In each track drive of a toy tank, this double gear passes the motion on to the output gear.

Positions are along its pin, from the face of the boss at its inner end:

- It turns freely on a fixed 1.5 mm steel pin, between boss faces at 0 and 6.2 mm.
- It is driven, at a reduction of 3 to 1, by a 9-tooth pinion of module 0.5 at 9.0 mm centres. That pinion's teeth are free from -0.45 to 2.35 mm.
- It drives a 25-tooth gear at 8.5 mm centres, which lies from 2.35 to 5.95 mm, at a reduction of 25 to 9.
- Both mating gears have 20° teeth. The driving pinion's profile is shifted outward by 0.15 mm, and the 25-tooth gear's inward by as much.
- The output gear's 2 mm axle passes at the same 8.5 mm.
- With the track held, the output gear needs 42 mN·m. Normal speed here is 370 rpm.
- Greased, in a closed case, and quiet enough for a toy.
- 200,000 a year.

Small, greased gears that run on steel suit acetal: it slides well and moulds accurately. One moulding makes both gears, so nothing can slip between them.

The ratios give 27 and 9 teeth. The large wheel's tips reach 7.1 mm, which leaves 0.4 mm to the axle's surface. It is only 1.6 mm wide, as its teeth carry about 2.5 N.

The pinion has the harder task. With the track held its teeth see 42 / 6.25 = 6.7 N. It therefore runs the whole length of 5.9 mm and meets the output gear over its full 3.6 mm, which keeps tooth bending near 20 MPa. Its profile is shifted outward, which thickens the roots, and these are rounded.

The bore is 1.58 mm with a lead-in at both ends, and 0.3 mm of end play remains between the bosses. The gate is on the wheel's back.

CAD program (CadQuery, mm):

```python
"""Final cluster. z = 0 is the large wheel's back, 0.15 mm from the inner boss when the end play is shared; z runs toward the outer boss."""

import math
import cadquery as cq

LEAD_IN = 0.3  # at each mouth of the bore
PIN_BORE = 1.58
MODULE, SHIFT, BACKLASH, ROOT_R = 0.5, 0.3, 0.07, 0.17
PINION = 9
CLUSTER = 27
GEAR_FACE = 1.6
GEAR_STEP = 2.2
OUTPUT_FACE = 3.6  # a held wheel bends these teeth with 20 MPa
FINAL_LENGTH = GEAR_STEP + OUTPUT_FACE + 0.1


def step(start, length, angle):
    """The point that lies `length` from `start` in the direction `angle`."""
    return start[0] + length * math.cos(math.radians(angle)), start[1] + length * math.sin(math.radians(angle))


def gear(teeth):
    """Involute outline with rounded roots and a tooth on +x. Pinions are shifted out and their wheels in."""
    shift = SHIFT if teeth == PINION else -SHIFT
    pressure, pitch_r = math.radians(20), MODULE * teeth / 2
    base, root, tip = pitch_r * math.cos(pressure), pitch_r + MODULE * (shift - 1.25), pitch_r + MODULE * (shift + 1)
    involute = lambda a: math.tan(a) - a
    thick = MODULE * (math.pi / 2 + 2 * shift * math.tan(pressure)) - BACKLASH / 2
    half = lambda r: math.degrees(thick / 2 / pitch_r + involute(pressure) - involute(math.acos(min(base / r, 1))))
    low, run = root + ROOT_R, math.degrees(ROOT_R / root)
    outline = cq.Workplane("XY")
    for k in range(teeth):
        flank = lambda r, side, out=0: step((0, 0), r, 360 * k / teeth + side * (half(r) + out))
        start = flank(root, -1, run)
        outline = outline.lineTo(*start) if k else outline.moveTo(*start)
        outline = (
            outline.threePointArc(flank(root + 0.3 * ROOT_R, -1, 0.3 * run), flank(low, -1))
            .lineTo(*flank(base, -1))
            .threePointArc(flank((base + tip) / 2, -1), flank(tip, -1))
            .lineTo(*flank(tip, 1))
            .threePointArc(flank((base + tip) / 2, 1), flank(base, 1))
            .lineTo(*flank(low, 1))
            .threePointArc(flank(root + 0.3 * ROOT_R, 1, 0.3 * run), flank(root, 1, run))
        )
    return outline.close()


def bore(d, z0, z1):
    """A hole along z with a lead-in at each end."""
    r = d / 2
    return (
        cq.Workplane("XZ")
        .polyline([(0, z0), (r + LEAD_IN, z0), (r, z0 + LEAD_IN), (r, z1 - LEAD_IN), (r + LEAD_IN, z1), (0, z1)])
        .close()
        .revolve(360, (0, 0, 0), (0, 1, 0))
    )


wheel = (
    gear(CLUSTER)
    .extrude(GEAR_FACE)
    .union(gear(PINION).extrude(FINAL_LENGTH))
    .cut(bore(PIN_BORE, 0, FINAL_LENGTH))
)

result = wheel
```
